Rain and splashes must not enter a servo through the joints between its middle case and its two covers. Both joints are alike, so one seal design serves twice per servo, 100,000 a year.

The groove is a rounded rectangle. Its outer wall measures 39.7 x 19.2 mm with 2 mm corner radii; its inner wall is a plastic lip of 37.6 x 17.1 mm, with gaps of up to 8.2 mm. Closed, it is 0.65 mm deep. In each corner a screw passes just inside, in a hole of 2.3 mm centred 2 mm from both outer walls.

The joints differ in one place: at the cable end of the lower one, the seal bears for 6.4 mm on the lead's rubber grommet instead of the cover, and the grommet's inner flange stands in the lip's gap.

The seal is laid in by hand, with grease, before the cover goes on. It must stay put meanwhile, also at the joint that is closed from below.

A round cord of 0.85 mm is squeezed by 0.2 mm, or 24 percent, in a groove 0.65 mm deep. Its section is 0.57 mm² and along the lip the groove offers 1.05 x 0.65 = 0.68 mm², so the rubber has somewhere to go and does not hold the cover open.

A plain O-ring would have to be forced round 2 mm corners and would spring out before the cover is on. I have the gasket moulded to the groove's own outline, 0.01 mm inside the outer wall. It then lies there unstrained, and grease is enough to keep it in. In the corners the cord runs round the outside of the screw holes, where only 0.85 mm of width is left, so it bulges a little into them. At the grommet the seal meets rubber, which gives; but the lead's 1.6 mm cores are glued into holes of 1.3 mm and swell the grommet against the seal, which keeps up the squeeze.

NBR suits the grease. The mould parts in the cord's middle plane, so the flash lies at the sides and not on the two faces that seal.

The part in CadQuery (millimetres):

```python
"""Case seal. A gasket moulded to the outline of the middle case's step, so that it lies there unstrained; grease keeps it in"""

import cadquery as cq

body_l = 40.5
body_w = 20
near_x = -10  # the cable end
centre_x = near_x + body_l / 2
screw_in = 2.4
seal_cord = 0.85
seal_land = 0.4

inset = seal_land + seal_cord / 2 + 0.01
length = body_l - 2 * inset
width = body_w - 2 * inset
radius = screw_in - inset
start_x = centre_x - length / 2 + radius
start_y = -width / 2

# A rounded rectangle about the middle of the case.
path = (
    cq.Workplane("XY")
    .moveTo(start_x, start_y)
    .line(length - 2 * radius, 0)
    .tangentArcPoint((radius, radius))
    .line(0, width - 2 * radius)
    .tangentArcPoint((-radius, radius))
    .line(2 * radius - length, 0)
    .tangentArcPoint((-radius, -radius))
    .line(0, 2 * radius - width)
    .tangentArcPoint((radius, -radius))
    .close()
)

seal = (
    cq.Workplane("YZ", origin=(start_x, start_y, 0))
    .circle(seal_cord / 2)
    .sweep(path)
)

result = seal
```
